The footplate of a leg press folds on two pivots, one at each side of the sled. This part holds one pivot above the sled.

1. Pivot: an M10 bolt, its axis 42 mm above a steel foot plate. The foot is 54 mm long, from 20 mm downhill of the axis to 34 mm uphill, and 32 mm wide.
2. The bolt clamps a 44.6 mm long spacer against one face of the part. The footplate's hinge sleeve turns on it, so the load is centred about 22 mm from that face.
3. Worst load, feet at the plate's top edge: 4.3 kN uphill and 3.6 kN down toward the foot, together.
4. The foot is steel and is welded to the sled; everything is powder coated.

Yearly need: 1,000.

The load comes from one side, so thickness matters most. I take 10 mm S355 plate, laser cut, welded upright on the foot and powder coated.

The base is 46 mm long, 16 downhill of the pivot and 30 uphill, because the push leans the lug uphill. It leaves 4 mm of foot at each end for the weld. The top is a 16 mm radius round a 10.5 mm hole, with straight flanks running down to the base.

At the base, bending in the plate's own plane and the direct load give about 52 MPa. The sideways offset adds 3,600 × 27 / 767 = 127 MPa. The sum is 179 against a yield of 355; in 6 mm plate it would pass 400. Twisting comes on top, and it tells most just under the bolt's washer, where the plate is only 36 mm wide. There the sideways offset and the direct load give 3,600 × 27 / 600 + 3,600 / 360 = 172 MPa, and the twist of 4,300 × 27 N·mm adds 117 MPa of shear. Together they make √(172² + 3 × 117²) = 266, a quarter under yield. In 8 mm plate the same sum gives 389, about 10% over yield.

The 2 mm more than that must lie on the face away from the spacer, so I ask the sled's designer to set both lugs with their spacer faces where an 8 mm lug would have them. Two washers, the lug, the spacer and the lock nut take 4 + 10 + 44.6 + 11.4 = 70 mm. An M10 × 70 pivot bolt would end flush with its nut, so I also ask for M10 × 80. The footplate relieves the lugs by tying them together, but I have not worked out by how much, so the pair should be load-tested.

The part in FreeCAD (millimetres):

```python
"""Pivot lug."""

from math import acos, atan2, cos, degrees, hypot, radians, sin
import FreeCAD as App
import Part
from FreeCAD import Vector

SIDE = 45
HALF = SIDE / 2
PLATE = 5
LUG_T = 10  # in 8, bending and twist under the bolt's washer pass yield
SLED_N = 35.5
SLED_TOP = SLED_N + HALF
FLIP_N = 105


def polar(length, angle):
    return Vector(length * cos(radians(angle)), length * sin(radians(angle)), 0)


left = -16
right = 30
high = FLIP_N - SLED_TOP - PLATE
r = 16
d = 10.5
t = LUG_T


def touch(x, way):
    return polar(r, degrees(atan2(-high, x)) + way * degrees(acos(r / hypot(x, high))))


start = touch(left, -1)
end = touch(right, 1)
sides = Part.makePolygon([start, Vector(left, -high, 0), Vector(right, -high, 0), end])
arc = Part.Arc(end, Vector(0, r, 0), start).toShape()
outline = Part.Wire(sides.Edges + [arc])

lug = Part.Face(outline).extrude(Vector(0, 0, t))
result = lug.cut(Part.makeCylinder(d / 2, t))
Part.show(result)
```
